Job: hold a compressor valve down on its gasket with 15 kN, and let air pass sideways between valve and gallery. One design serves suction and discharge.

Heights from the top of the valve's seat:
- Seat rim: 34.2 mm outside. Keep clear of the 26 mm guard on it, 9.5 mm high, and of a nut and screw end on the axis up to 19 mm.
- Pocket: 34.5 mm bore. Its M36 x 1.5 thread runs from 12 to 24.5 mm (suction) or 16 to 28.5 mm (discharge).
- The gallery is open beside the part up to 12 mm.
- A lock nut screws on the protruding end, from 25 or 29 mm up. The end must stay below 38 mm.
- Unloading prongs on a 21.7 mm circle work through the middle.
- Air passage: 200 mm² or more.
- Tightened from above at about 80 Nm, and again after the first warm run; 200 °C, oil mist.

Yearly need: 4,000.

The part is a hollow screw, so I turn it from free-cutting bar, with foot and thread in one chucking so that the foot presses squarely. Blackening holds a film of oil, which protects the thread from rust.

A 24.1 mm hexagon is broached through the middle. It takes a 24 mm key and still lets the prongs' 21.7 mm circle pass. Below it, a 29 mm bore 14 mm deep clears the guard.

Six 9 mm windows give 382 mm². They start 2 mm above the foot, which leaves an unbroken ring on the seat. The weakest section is through the windows: about 110 mm² of wall remains, and 15 kN makes 136 MPa there.

The thread starts above a 12 mm skirt of 34 mm diameter, which drops into the pocket freely. At 36.5 mm high, the cage stands 11.5 or 7.5 mm into its lock nut, under the 38 mm limit.

The part in CadQuery (millimetres):

```python
"""Cage."""

import math

import cadquery as cq

THREAD_D = 36
BREAK = 0.3
CAGE_H, CAGE_AF, CAGE_PILOT, LEAD_IN = 36.5, 24.1, 24.5, 1
SKIRT_D, SKIRT_H, SKIRT_BORE, SKIRT_DEPTH, WINDOW_D, WINDOW_Z, WINDOWS = 34, 12, 29, 14, 9, 6.5, 6


def turned(*outline):
    """A round body about Z from its half section (diameter, z)."""
    return (
        cq.Workplane("XZ")
        .polyline([(d / 2, z) for d, z in outline])
        .close()
        .revolve(360, (0, 0), (0, 1))
    )


blank = turned((0, 0), (SKIRT_D, 0), (SKIRT_D, SKIRT_H), (THREAD_D, SKIRT_H + LEAD_IN), (THREAD_D, CAGE_H - LEAD_IN),
               (THREAD_D - 2 * LEAD_IN, CAGE_H), (0, CAGE_H))
hexagon = cq.Workplane("XY").polygon(6, CAGE_AF / math.cos(math.pi / 6)).extrude(CAGE_H)
pilot = cq.Workplane("XY").circle(CAGE_PILOT / 2).extrude(CAGE_H)
cage = (
    blank
    .faces("<Z").workplane().hole(SKIRT_BORE, SKIRT_DEPTH)
    .faces("<Z").edges().chamfer(BREAK)
    .cut(hexagon)
    .cut(pilot)
)

window = cq.Solid.makeCylinder(
    WINDOW_D / 2, SKIRT_D / 2, cq.Vector(-SKIRT_D / 4, 0, 0), cq.Vector(1, 0, 0)
)
windows = (
    cq.Workplane("XY", origin=(0, 0, WINDOW_Z))
    .polarArray(SKIRT_D / 2, 0, 360, WINDOWS)
    .eachpoint(lambda loc: window.moved(loc), useLocalCoordinates=True)
)

result = cage.cut(windows)
```
